This housing holds a mower's right front wheel and its steering drive. Datum: ground under the rear axle's middle; x forward, y left, z up, mm.

- Steering axis: x = 405, y = -184. Two bearings 17 x 35 x 10 at z = 188 to 198 and 207 to 217; a 35 x 5 lip seal under the lower one. A 36 flange turns below z = 181, and the wheel's knuckle below z = 177. Over the upper bearing turns a 56 gear, z = 220 to 228, which drops by 2.5 when the wheel hangs.
- Gear motor, 28 high, with its shaft at (405, -148) and its can lying inboard to y = -92. Above it, at z = 233, a board of 48 x 56.
- Carrier: flat seat at z = 193, M4 threads at (430, -93), (457, -92) and (438, -131). A 13 bore at (444, -91) leads the harness in.
- A lid closes it from above on a sponge gasket, with four 2.9 screws from below.
- Load: 170 N sideways or lengthwise on the wheel at ground level.
- IP56 and hosing; 30,000 a year.

The wheel's 170 N acts far below the bearings, so the lower one is pressed with 170 × 212 / 19 = 1.9 kN. The housing must hold its bore under that and stay tight, so I choose die-cast A380, powder coated.

The bearing housing has 3 mm of metal round its seats, and five ribs tie it to the walls. A 9 mm shoulder between the seats stops both bearings. The seats are cored undersize, then bored to 34.98 mm, because a cast bore has draft. Outside the seal a 52 mm collar hangs to z = 178 and keeps spray and grass off it.

The floor is 3 mm thick. A spigot under it enters the carrier's 13 mm bore, locates the pod and leads the harness through.

The upper rim is a flat lip 1.9 mm wide for the gasket. The lid's screws rise through four wells, each with an O-ring seat at its top. Posts carry motor and board. The front face has five slanted grooves.

The part in CadQuery (millimetres):

```python
"""Right pod."""

import math
import cadquery as cq

SIDES = (-1, 1)  # rear, front


def oblong(u0, u1, v0, v1):
    return [(u0, v0), (u1, v0), (u1, v1), (u0, v1)]


TUB_WALL = 3  # the floor's thickness, and the depth of the lid screws' heads below the seam
SEAM = 0.4  # gap between housing and lid
SMALL_PILOT = 2.3
SMALL_CLEAR = 3.3
SMALL_BOSS = 6
M4_CLEAR = 4.5
UP = (0, 0, 1)
DOWN = (0, 0, -1)
TOP_VIEW = cq.Plane.named("XY")
FRONT_VIEW = cq.Plane.named("YZ")  # sketches in y and z; its normal points forward
FRONT = dict(width=50)
FRONT_Y = 209
WHEELBASE = 405
KINGPIN = (WHEELBASE, FRONT_Y - FRONT["width"] / 2)
POD_PLAN, POD_RADII = [(364, 217), (436, 217), (467, 104), (467, 79), (379, 86)], (10, 12, 20, 8, 8)
POD_FLOOR = 193
POD_SEAM = 228
POD_BEVEL = 2
POD_LIP = POD_SEAM + 1
POD_LIP_FACES = (2.3, 4.2)
POD_CHEEK = [(60, 180), (103, 180), (103, 215), (116, POD_SEAM), (230, POD_SEAM), (230, 260), (60, 260)]  # the lid's share, in y and z
POD_VENTS = range(112, 142, 6)
NECK_D, NECK_END = 52, 182
POD_LID_SCREWS, POD_LID_WEBS = [(373.4, 198), (440.8, 171.5), (454.5, 122), (384.4, 102)], (187, 15, 15, 187)  # places, and the way from each to its wall
POD_BOLTS, POD_SPIGOT, POD_SPIGOT_D = [(430, 93), (457, 92), (438, 131)], (444, 91), 13  # onto the carrier; the spigot locates the pod and leads its harness
PIN_FOOT = 177
PIN_BEARINGS = (188, 207)
PIN_SEAT = 34.98
LEAD_BORE = 9
NECK_RIBS = (-19, 35, 90, 156, 205)  # tie the bearings' housing to the walls
GEAR_MODULE = 1
GEAR_TEETH = 54
PINION_TEETH = 18
STEER_MOTOR = (KINGPIN[0], KINGPIN[1] - GEAR_MODULE * (GEAR_TEETH + PINION_TEETH) / 2, 197)
MOTOR_LUGS, MOTOR_LUG_Z = [(s * 21, -10) for s in SIDES], 10
POD_BOARD = (KINGPIN[0], 137, 233)
POD_BOARD_HOLES = [(s * 20, v) for s in SIDES for v in (-22, 20)]
RING_GROOVE = 1.15


def slope(degrees):
    return math.tan(math.radians(degrees))


def listed(value, points):
    return list(value) if isinstance(value, (list, tuple)) else [value] * len(points)


def turning(points):
    """For each corner: the corner, the ways in and out, and the angle turned (positive where the outline is convex)."""
    spots = [cq.Vector(x, y, 0) for x, y in points]
    sense = math.copysign(1, sum(a.cross(b).z for a, b in zip(spots, spots[1:] + spots[:1])))
    for before, corner, after in zip(spots[-1:] + spots, spots, spots[1:] + spots[:1]):
        come, go = (corner - before).normalized(), (after - corner).normalized()
        yield corner, come, go, sense * math.atan2(come.cross(go).z, come.dot(go)), sense


def inset(points, radii, by):
    """The outline and its corner radii, moved inward."""
    moved, rounds = [], []
    for (corner, come, go, angle, sense), r in zip(turning(points), listed(radii, points)):
        along = come + go
        inward = cq.Vector(-along.y, along.x, 0).normalized() * sense
        spot = corner + inward * (by / math.cos(angle / 2))
        moved.append((spot.x, spot.y))
        rounds.append(r and max(r - by * math.copysign(1, angle), 0.3))
    return moved, rounds


def rounded(points, radii, level, on):
    """The corners of an outline: one point where sharp, three points of an arc where rounded."""
    corners = []
    for (corner, come, go, angle, _), r in zip(turning(points), listed(radii, points)):
        reach, rise = r * math.tan(abs(angle) / 2), r / math.cos(angle / 2) - r
        arc = (corner - come * reach, corner + (go - come).normalized() * rise, corner + go * reach) if r else (corner,)
        corners.append([on.toWorldCoords((p.x, p.y, level)) for p in arc])
    return corners


def outline(corners):
    """A closed wire through the corners."""
    edges = []
    for corner, following in zip(corners, corners[1:] + corners[:1]):
        if len(corner) == 3:
            edges.append(cq.Edge.makeThreePointArc(*corner))
        edges.append(cq.Edge.makeLine(corner[-1], following[0]))
    return cq.Wire.assembleEdges(edges)


def tiers(levels, on=TOP_VIEW):
    """A solid with flat sides and conical corners through outlines (level, points, radii)."""
    rings = [rounded(points, radii, level, on) for level, points, radii in levels]
    wires = [outline(ring) for ring in rings]
    faces = [cq.Face.makeFromWires(wires[0]), cq.Face.makeFromWires(wires[-1])]
    for i in range(len(rings) - 1):
        lower, upper = rings[i], rings[i + 1]
        for k in range(len(lower)):
            side = [lower[k - 1][-1], lower[k][0], upper[k][0], upper[k - 1][-1]]
            faces.append(cq.Face.makeFromWires(cq.Wire.makePolygon(side, close=True)))
        if any(len(corner) == 3 for corner in lower):
            loft = cq.Solid.makeLoft([wires[i], wires[i + 1]], True)
            faces += [face for face in loft.Faces() if face.geomType() == "CONE"]
    return cq.Workplane(obj=cq.Solid.makeSolid(cq.Shell.makeShell(faces)))


def slab(points, start, end, radii, draft, on=TOP_VIEW, wall=0):
    """An outline, less a wall, drawn from one level to another; it narrows by the draft."""
    return tiers([(start, *inset(points, radii, wall)), (end, *inset(points, radii, wall + abs(end - start) * slope(draft)))], on)


def rod(at, way, d, length, draft=0):
    """A round pin or hole from a point; with a draft it grows along its way."""
    at, way = cq.Vector(*at), cq.Vector(*way)
    if not draft:
        return cq.Workplane(obj=cq.Solid.makeCylinder(d / 2, length, at, way))
    return cq.Workplane(obj=cq.Solid.makeCone(d / 2, d / 2 + length * slope(draft), length, at, way))


def boss(tip, way, length, d):
    """A screw boss from its tip toward its root."""
    return rod(tip, way, d, length, 0.6)


def pilot(mouth, way, depth, d):
    """The cored hole for a thread-forming screw."""
    return rod(mouth, way, d + 0.05, depth, -0.55)


def turned(profile):
    """A profile of (radius, height) turned about the kingpin."""
    return cq.Workplane("XZ").polyline(profile).close().revolve(360, (0, 0), (0, 1)).translate((*KINGPIN, 0))


def bearing_seat(z, way, d, depth):
    """Bored, with a lead-in."""
    profile = [(0, 0), (d / 2 + 0.5, 0), (d / 2, 0.5), (d / 2, depth), (0, depth)]
    return turned([(r, z + way[2] * h) for r, h in profile])


def pod_cheek(gap):
    """The lid's share of the pod, with a gap, as it is cut from the housing. The upright edge leans by the draft."""
    foot, (y, z), *rest = POD_CHEEK
    points, radii = inset([foot, (y + 0.6, z), *rest], (0, 0, 4, 4, 0, 0, 0), -gap)
    wire = outline(rounded(points, radii, 320, FRONT_VIEW))
    return cq.Workplane(obj=cq.Solid.extrudeLinear(wire, [], cq.Vector(190, 0, 0)))


def pod_body(wall=0.0):
    side = (POD_SEAM - POD_FLOOR - POD_BEVEL) * slope(0.7)
    return tiers([(z, *inset(POD_PLAN, POD_RADII, wall + by)) for z, by in ((POD_SEAM, 0), (POD_FLOOR + POD_BEVEL + wall / 2, side), (POD_FLOOR + wall, side + POD_BEVEL - wall / 2))])


def pod_inner_body(wall=0.0):
    """The housing's lip, and its inboard end, which lie within the lid."""
    return slab(POD_PLAN, POD_LIP, POD_FLOOR + wall, POD_RADII, 0.7, wall=wall + POD_LIP_FACES[0])


def pod_room():
    return slab(POD_PLAN, POD_LIP + 1, POD_FLOOR + TUB_WALL, POD_RADII, 0.7, wall=POD_LIP_FACES[1])


def pod_vents():
    """Slanted grooves in the front face."""
    grooves = [slab([(y, 198), (y + 2.5, 198), (y + 7.3, 206), (y + 4.8, 206)], 468, 450, 0, 0.6, FRONT_VIEW) for y in POD_VENTS]
    return [groove.cut(pod_body(1.3)) for groove in grooves]


def motor_lugs():
    return [(STEER_MOTOR[0] + u, STEER_MOTOR[1] + v, STEER_MOTOR[2] + MOTOR_LUG_Z) for u, v in MOTOR_LUGS]


def pod_board_posts():
    return [(POD_BOARD[0] + u, POD_BOARD[1] + v, POD_BOARD[2]) for u, v in POD_BOARD_HOLES]


def pod_seats():
    """Mouth, way in and depth of the lower and the upper bearing's seat."""
    lower, upper = PIN_BEARINGS
    return [(NECK_END, UP, lower + 10 - NECK_END), (upper + 10, DOWN, 10)]


def make_left_pod():
    floor, (lower, upper) = POD_FLOOR + 1, PIN_BEARINGS
    pod = pod_body().cut(pod_cheek(SEAM)).union(pod_inner_body())
    for space in [pod_room(), *pod_vents()]:
        pod = pod.cut(space)

    pod = pod.union(turned([(0, NECK_END), (20.5, NECK_END), (20.7, floor), (20.9, floor + 2), (20.5, upper + 10), (0, upper + 10)]))
    pod = pod.union(turned([(NECK_D / 2 - 2.2, PIN_FOOT + 1), (NECK_D / 2 - 0.3, PIN_FOOT + 1), (NECK_D / 2, floor), (NECK_D / 2 - 2.5, floor)]))
    rib = slab(oblong(19, 48, -1.1, 1.1), upper + 8, floor, 0, -1)
    for a in NECK_RIBS:
        pod = pod.union(rib.rotate((0, 0, 0), (0, 0, 1), a).translate((*KINGPIN, 0)).intersect(pod_inner_body(0.8)))
    well = slab(oblong(-5, 9, -5, 5), POD_LIP, floor, (4.5, 0, 0, 4.5), -0.6)
    for (x, y), a in zip(POD_LID_SCREWS, POD_LID_WEBS):
        pod = pod.union(well.rotate((0, 0, 0), (0, 0, 1), a).translate((x, y, 0)).intersect(pod_inner_body(0.6)))
    for at in motor_lugs() + pod_board_posts():
        pod = pod.union(boss(at, DOWN, at[2] - floor, SMALL_BOSS))
    tie = slab(oblong(-12, 0, -2.9, 2.9), POD_SEAM - 3, floor, 0, -0.6).translate((*pod_board_posts()[0][:2], 0))
    pod = pod.union(tie.intersect(pod_inner_body(1)))  # ties the nearest post to the wall
    pod = pod.union(rod((*POD_SPIGOT, POD_FLOOR + 1), DOWN, POD_SPIGOT_D - 0.2, 9, -1))

    pod = pod.cut(rod((*KINGPIN, lower), UP, 31.4, upper + 1 - lower, -1.2))
    for z, way, depth in pod_seats():
        pod = pod.cut(bearing_seat(z, way, PIN_SEAT, depth))
    # each lid screw's well, hole and O-ring seat
    for x, y in POD_LID_SCREWS:
        pod = pod.cut(rod((x, y, POD_SEAM - TUB_WALL), DOWN, 6.2, 40, 0.6))
        pod = pod.cut(rod((x, y, POD_LIP - RING_GROOVE), DOWN, SMALL_CLEAR, 4, 3))
        pod = pod.cut(rod((x, y, POD_LIP - RING_GROOVE), UP, 6.5, RING_GROOVE, 3))
    for at in motor_lugs() + pod_board_posts():
        pod = pod.cut(pilot(at, DOWN, 8.6, SMALL_PILOT + 0.25))
    pod = pod.cut(rod((*POD_SPIGOT, POD_FLOOR - 8), UP, LEAD_BORE, 8 + TUB_WALL, 1.5))
    for x, y in POD_BOLTS:
        pod = pod.cut(rod((x, y, POD_FLOOR), UP, M4_CLEAR, TUB_WALL))
    return pod


piece = make_left_pod()

result = piece.mirror("XZ")
```
